This part is the fixed core of a drone's propeller motor. Heights are from the top face of the motor pod.

- Pod: a 3 mm deck with a 26.1 mm central hole and four 3.4 mm screw holes on a 17.5 mm radius.
- Stator: bore 28 mm, yoke 42 mm across, from 6 to 21 mm high, bonded on.
- Two 6900 bearings (10 x 22 x 6 mm), at 0 to 6 and 13 to 19 mm. The lower one pushes upward with the propeller's 110 N.
- The motor's leads go down 25 mm from the axis in a bundle of up to 7.5 mm.

The rotor turns above and outside, 68 mm across, and starts 4.5 mm up; air must get in beneath it. Rain and spray reach this gap. The bearings must stay tight when the metal reaches 95 °C. Make 18,000 a year.

Everything here is round and the two bearings must line up, so it is turned from 6061 bar in two set-ups, then anodised.

The bearings enter from opposite ends against a 7 mm shoulder between them. The lower one presses up on it, so the propeller's pull goes into solid metal and not into a ring or glue. The seats are 21.98 mm. Aluminium outgrows steel by 22 × 0.000011 × 75 = 0.018 mm between 20 and 95 °C, so the 0.02 mm of grip just lasts if the bearing is a full 22 mm. But its outer ring may be 0.009 mm smaller. That leaves 0.011 mm, which is gone at 65 °C, and a seat at the wide end of its N6 tolerance takes another 0.009 mm. So the fit alone wouldn't keep every bearing tight at 95 °C, and both outer rings are also bonded in, with a bearing retaining compound rated for 150 °C. It goes on the seats as a thin film, so that none gets among the balls. The shoulder still takes the propeller's pull.

Outside, a 27.96 mm tube takes the stator, with a 3 mm wall round the bearing. The stator rests on a 42 mm step, 6 mm up, which also gives the four M3 screws their threads. Below, a 26 mm spigot centres the part in the pod.

A thin flange, 67.2 mm across, covers the pod's deck. Its top falls 0.7 mm toward the rim to shed water, and leaves the air gap open. A 7.8 mm hole passes the leads.

The part in build123d (millimetres):

```python
"""Stator carrier. The pod's top face lies at z = 14."""

import math
from collections import namedtuple
from build123d import *

UP = (0, 0, 1)
PITCH = {3: 0.5, 4: 0.7, 5: 0.8, 6: 1}
Drilled = namedtuple("Drilled", "at along d depth kind", defaults=["plain"])  # kind: plain, ream, tap (through) or blind tap


def polar(radius, angle):
    return radius * math.cos(math.radians(angle)), radius * math.sin(math.radians(angle))


POD_D = 68
POD_TOP = 14
CARRIER_SCREWS = [polar(17.5, a) for a in (45, 135, 225, 315)]
PHASE_WAY = (0, -25)
PHASE_HOLE = 7.8
BEARING_D = 22
BEARING_W = 6
BEARING_Z = (14, 27)
SPIGOT_D, CARRIER_T = 26, 2.5
STATOR_BORE = 28
STATOR_YOKE = 42
STATOR_Z = (20, 35)


def outline(points, plane=Plane.XY, radius=0, inset=0):
    """A polygon on a plane, set in by inset, with its corners rounded."""
    if sum(a[0] * b[1] - a[1] * b[0] for a, b in zip(points, [*points[1:], points[0]])) < 0:
        points = points[::-1]
    corners = [Vector(*p) for p in points]
    inward = [Vector(0, 0, 1).cross(b - a).normalized() for a, b in zip(corners, [*corners[1:], corners[0]])]
    corners = [c + (inward[k - 1] + inward[k]) * (inset / (1 + inward[k - 1].dot(inward[k]))) for k, c in enumerate(corners)]
    with BuildSketch(plane) as sketch:
        Polygon(*corners, align=None)
        if radius:
            fillet(sketch.vertices(), radius)
    return sketch.sketch


def spun(profile, mode=Mode.ADD):
    """Revolves (radius, z) points about Z."""
    revolve(outline(profile, Plane.XZ).faces(), Axis.Z, mode=mode)


def drill(holes):
    """Cuts a list of holes. A blind thread's drill runs three pitches deeper and ends in its point."""
    cutters = []
    for hole in holes:
        profile = [(0, -0.5), (hole.d / 2, -0.5), (hole.d / 2, hole.depth), (0, hole.depth)]
        if hole.kind == "blind tap":
            core, deep = hole.d - PITCH[hole.d], hole.depth + 3 * PITCH[hole.d]
            profile[3:] = [(core / 2, hole.depth), (core / 2, deep), (0, deep + 0.3 * core)]
        with BuildPart(mode=Mode.PRIVATE) as cutter:
            spun(profile)
        cutters.append(Plane(origin=hole.at, z_dir=hole.along) * cutter.part)
    add(cutters, mode=Mode.SUBTRACT)


CARRIER_HOLES = [*[Drilled((x, y, POD_TOP), UP, 3, STATOR_Z[0] - POD_TOP, "tap") for x, y in CARRIER_SCREWS],
                 Drilled((*PHASE_WAY, POD_TOP), UP, PHASE_HOLE, CARRIER_T)]
_SEAT, _TUBE = (BEARING_D - 0.02) / 2, STATOR_BORE / 2 - 0.02  # the bearings' seats are N6; small bearings would come loose below 95 C, so the outer rings are bonded in too
CARRIER_FOOT = POD_TOP - 2.5
CARRIER_UPPER = [(_TUBE - 0.5, STATOR_Z[1]), (_TUBE, STATOR_Z[1] - 0.5), (_TUBE, STATOR_Z[0]), (STATOR_YOKE / 2, STATOR_Z[0]),
                 (STATOR_YOKE / 2, POD_TOP + CARRIER_T), (POD_D / 2 - 0.4, POD_TOP + CARRIER_T - 0.7), (POD_D / 2 - 0.4, POD_TOP)]  # the flange sheds water outward
CARRIER_LOWER = [(SPIGOT_D / 2 - 0.5, CARRIER_FOOT), (SPIGOT_D / 2, CARRIER_FOOT + 0.5), (SPIGOT_D / 2, POD_TOP)]
LOWER_SEAT = [(_SEAT + 0.5, CARRIER_FOOT), (_SEAT, CARRIER_FOOT + 0.5), (_SEAT, BEARING_Z[0] + BEARING_W), (_SEAT - 1, BEARING_Z[0] + BEARING_W)]
UPPER_SEAT = [(_SEAT + 0.5, STATOR_Z[1]), (_SEAT, STATOR_Z[1] - 0.5), (_SEAT, BEARING_Z[1]), (_SEAT - 1, BEARING_Z[1])]

with BuildPart() as carrier:
    spun([*CARRIER_UPPER, *reversed(CARRIER_LOWER), *LOWER_SEAT, *reversed(UPPER_SEAT)])
    drill(CARRIER_HOLES)

result = carrier.part
```
